Fitters hoist a warehouse robot, or only its conveyor deck, by four points on the deck's frame. Each point needs an attachment that stays in place for good.

Measure from the middle of the top face of the hollow beam that carries it. The beam is 60 mm wide and runs across the robot.
- Hoisting gear: shackles with a 13 mm pin and an 18 mm jaw.
- The robot weighs up to 400 kg. Slings are never equal, so assume that two points carry everything: 2.0 kN each, with the sling up to 30 degrees from vertical in any direction.
- Conveyor rollers turn 55 mm ahead of the datum and 55 mm behind it.
- Pallets pass 75 mm above it.

Dry indoor use; 800 a year.

The attachment must lie between turning rollers and below the pallets. A flat upright plate, 38 mm high, leaves 37 mm under a pallet and never has to be folded away. I set it across the robot, so that it takes only 8 mm of the space between the rollers.

The eye is 16 mm for the 13 mm pin, and the 8 mm plate goes easily into the jaw. Above the eye 11 mm of steel remain, so 2.0 kN shears it at 2,000/(2 x 11 x 8) = 11 MPa. A sling that pulls along the robot is worse. Its 1,155 N at 19 mm height bends the foot to about 34 MPa, still low for S235.

The foot is 60 mm long, which gives two long welds, and the plate tapers to 38 mm at the top. The corners there have an 18 mm radius, so the shackle can swing over them. Laser cutting makes outline and eye in one pass.

The part in CadQuery (millimetres):

```python
"""Lifting lug, drawn lying flat: y is up when it is welded on, and z points ahead.

The origin is the middle of the foot's rear edge, 4 mm behind the middle of the beam's top face.
"""

import cadquery as cq

LUG = (60, 38, 8)
LUG_EYE = 16


def make_lifting_lug():  # four of them lift the deck, or the whole robot
    length, height, t = LUG
    return (
        cq.Workplane("XY")
        .polyline([(-length / 2, 0), (length / 2, 0), (height / 2, height), (-height / 2, height)])
        .close()
        .extrude(t)
        .edges("|Z")
        .edges(">Y")
        .fillet(18)
        .faces(">Z")
        .workplane(origin=(0, height / 2, t))
        .hole(LUG_EYE)
    )


result = make_lifting_lug()
```
